A thin-walled test cylinder, 100 mm outside and 97 mm inside, needs an end that a cap can be screwed to and sealed in; two such ends a year. From the tube's end as datum, four M5 screws come radially through its wall 12 mm inward. Outward, an end plate 6 mm thick with a 94.3 mm hole begins 5 mm from the datum. The cap beyond it has a 65.9 mm spigot, 14 mm long, with a 3 mm O-ring on a 61 mm groove floor, 5 to 9 mm from the cap's seating face, and four M5 screws on an 80 mm circle. The joint works up to half a metre under water, and sees 450 N across the axis when the cylinder falls.

Neither threads nor a seal fit in a 1.5 mm wall, so this ring brings both. Its spigot, 96.8 mm across and 24 mm long, leaves 0.1 mm all round for epoxy; the fall presses on its 96.8 × 24 mm with 0.2 MPa on average. A 100 × 5 mm flange covers the tube's end. A step of 94 × 6.5 mm carries the plate with 0.5 mm to spare, so no screw squeezes it.

The 66 mm bore presses the O-ring by a sixth, and a 20° lead-in, 3 mm deep, guides it in and ends before its seat. All threads are blind. The cap's stand midway between bore and step, with 4.5 mm of metal on each side below the lead-in, and the radial drill points stop about 1 mm short of the bore, so water has no way in.

Turning from heavy 6061 tube wastes little; anodising protects it.

The part in build123d (millimetres):

```python
"""Cylinder collar. Its flange meets the tube's end at z = 0, and its step carries the end plate; no hole reaches the bore."""

import math
from build123d import *

TAP_DRILL = {3: 2.5, 4: 3.3, 5: 4.2, 6: 5, 8: 6.8, 10: 8.5, 12: 10.2}
CHIP_ROOM = 3  # drilled beyond a blind thread
LEAD_IN = 0.5
BODY_D = 100
COLLAR_D, COLLAR_SPIGOT, COLLAR_FLANGE, COLLAR_STEP_D, COLLAR_STEP, COLLAR_BORE = 96.8, 24, 5, 94, 6.5, 66
COLLAR_SCREW_AT, COLLAR_SCREW_TAPPED, COLLAR_TAPPED = 12, 10, 12
COLLAR_TOP = COLLAR_FLANGE + COLLAR_STEP
RING_LEAD, RING_ANGLE = 3, 20
RING_MOUTH = COLLAR_BORE + 2 * RING_LEAD * math.tan(math.radians(RING_ANGLE))
CAP_PCD = 80
CAP_HOLES = [tuple(Vector(CAP_PCD / 2, 0).rotate(Axis.Z, a))[:2] for a in (45, 135, 225, 315)]
UP = (Align.CENTER, Align.CENTER, Align.MIN)
DOWN = (Align.CENTER, Align.CENTER, Align.MAX)
X = Vector(1, 0, 0)
Z = Vector(0, 0, 1)


def seat(at, out, along=None):
    """A place on a face: its z points out of the face, its x along it."""
    return Plane(origin=at, x_dir=along, z_dir=out).location


def bore(places, d, depth):
    with Locations(*places):
        Cylinder(d / 2, depth, align=DOWN, mode=Mode.SUBTRACT)


def drilled(places, d, depth):
    """Blind holes that end in the drill's point."""
    bore(places, d, depth)
    with Locations(*places), Locations((0, 0, -depth)):
        Cone(0, d / 2, 0.3 * d, align=DOWN, mode=Mode.SUBTRACT)


def tapped(places, d, depth):
    bore(places, d, depth)
    drilled(places, TAP_DRILL[d], depth + CHIP_ROOM)


def disc(d, z0, z1, mode=Mode.ADD):
    with Locations((0, 0, z0)):
        Cylinder(d / 2, z1 - z0, align=UP, mode=mode)


def radial(d, z, count):
    return [Rot(0, 0, 360 * k / count) * seat((d / 2, 0, z), X, Z) for k in range(count)]


with BuildPart() as collar:
    disc(COLLAR_D, -COLLAR_SPIGOT, 0)
    disc(BODY_D, 0, COLLAR_FLANGE)
    disc(COLLAR_STEP_D, COLLAR_FLANGE, COLLAR_TOP)
    chamfer([collar.edges().sort_by(Axis.Z)[k] for k in (0, -1)], LEAD_IN)
    Hole(COLLAR_BORE / 2)
    with Locations((0, 0, COLLAR_TOP)):
        Cone(COLLAR_BORE / 2, RING_MOUTH / 2, RING_LEAD, align=DOWN, mode=Mode.SUBTRACT)
    tapped([(x, y, COLLAR_TOP) for x, y in CAP_HOLES], 5, COLLAR_TAPPED)
    tapped(radial(COLLAR_D, -COLLAR_SCREW_AT, 4), 5, COLLAR_SCREW_TAPPED)

result = collar.part
```
